- Purpose: spans a mower's cutter lift. It holds the upper ends of the guide rods and the lift screw, carries the lift motor, and is the upper end stop.
- Datum: cutter axis, x to the left, y rearward, z from the ground.
- Stands on four screw posts at (±96, 30) and (±96, 84), tops at z = 143.
- Guide rods, 8 mm, tapped M4, end at z = 236 at (±62, 32).
- Lift screw at (0, 72), in a flanged bush 8 mm outside. A 3 mm rod passes at (8, 72).
- Motor below, shaft at (36, 72) with a 12 mm boss. M3 holes lie on a 15.5 mm radius round (43, 72).
- The carriage rises between the posts until its bosses at the rods meet z = 236. A stalled lift then pushes up with 220 N at each.
- The lid's underside is at z = 247, but at z = 260 over the middle, up to x = ±60. There the gears of screw and motor turn above the bridge, from z = 245 to 257.
- Inside a dry housing. 20,000 a year.

Rods, screw and motor must keep their spacing, so they share one flat top. The carriage needs free height below it. A hat section does both from one strip: top, two legs and two feet, made in a progressive die. Galvanised steel is enough in a dry housing.

- The strip is 2.5 mm thick and 74 mm long in y. The top's underside is at z = 236 and the feet stand on z = 143.
- The legs are 168 mm apart inside, 22 mm outside each rod.
- All the top's holes are pierced in the same flat, so the distance between screw and motor, which sets the gear mesh, comes from the die.
- Three of the motor's holes are used.

At a stall, 220 N × 22 mm = 4.8 N m bends the top all the way between the rods. It is weakest at the motor's shaft, where three holes leave 54.9 mm: 54.9 × 2.5² / 6 = 57 mm³, which gives 85 MPa.

CAD program (CadQuery, mm):

```python
"""Lift bridge."""

import cadquery as cq

SIDES = (1, -1)  # left, right
CLEAR = 4.6
M4_CLEAR = 4.5


def both(*spots):
    """The spots and their twins on the right side."""
    return [(side * x, *rest) for x, *rest in spots for side in SIDES]


MODULE = 1.5
CUT_LOW = 30
CUT_HIGH = 100
LIFT = CUT_HIGH - CUT_LOW
RODS = both((62, 32))
EAR_Z = 142
LINEAR_BUSH = (8, 15, 24)
LEAD_SCREW = (0, 72)
JOURNAL = 6
NUT_HOLES = 8
NUT_ROD = (NUT_HOLES, LEAD_SCREW[1])
NUT_ROD_D = 3
BRIDGE_Z = EAR_Z + LINEAR_BUSH[2] + LIFT
BRIDGE_T, BRIDGE_X, BRIDGE_FOOT, BRIDGE_SPAN, BRIDGE_SEAT = 2.5, 84, 104, (20, 94), 143
BRIDGE_SCREWS = both((96, 30), (96, 84))
LIFT_TEETH = 24
LIFT_MOTOR, LIFT_MOTOR_BOSS = (MODULE * LIFT_TEETH, LEAD_SCREW[1]), 12.3

t, top = BRIDGE_T, BRIDGE_Z + BRIDGE_T
outside = [(BRIDGE_FOOT, BRIDGE_SEAT), (BRIDGE_FOOT, BRIDGE_SEAT + t), (BRIDGE_X + t, BRIDGE_SEAT + t), (BRIDGE_X + t, top)]
inside = [(BRIDGE_X, BRIDGE_Z), (BRIDGE_X, BRIDGE_SEAT)]
half = [*inside, *outside]
section = [*half, *[(-x, z) for x, z in reversed(half)]]

# the bent sheet
bridge = (
    cq.Workplane("XZ", origin=(0, BRIDGE_SPAN[0], 0))
    .polyline(section)
    .close()
    .extrude(BRIDGE_SPAN[0] - BRIDGE_SPAN[1])
)

# inner radii of the bends, then the outer ones
bridge = (
    bridge.edges("|Y")
    .filter(lambda e: abs(e.Center().x) < BRIDGE_FOOT - t and BRIDGE_SEAT + t / 2 < e.Center().z < top - t / 2)
    .fillet(t)
)
bridge = (
    bridge.edges("|Y and (>Z or <Z)")
    .filter(lambda e: abs(e.Center().x) < BRIDGE_FOOT - t)
    .fillet(2 * t)
)

# screws in the feet
bridge = (
    bridge.copyWorkplane(cq.Workplane("XY", origin=(0, 0, BRIDGE_SEAT + t)))
    .pushPoints(BRIDGE_SCREWS)
    .hole(CLEAR, t)
)

# rods, lead screw, nut rod and motor boss in the top
bridge = (
    bridge.copyWorkplane(cq.Workplane("XY", origin=(0, 0, top)))
    .pushPoints(RODS)
    .hole(M4_CLEAR, t)
    .pushPoints([LEAD_SCREW])
    .hole(JOURNAL + 2, t)
    .pushPoints([NUT_ROD])
    .hole(NUT_ROD_D + 0.2, t)
    .pushPoints([LIFT_MOTOR])
    .hole(LIFT_MOTOR_BOSS, t)
)

# motor screws
bridge = (
    bridge.copyWorkplane(cq.Workplane("XY", origin=(LIFT_MOTOR[0] + 7, LIFT_MOTOR[1], top)))
    .polarArray(15.5, 0, 360, 3)
    .hole(3.4, t)
)

result = bridge
```
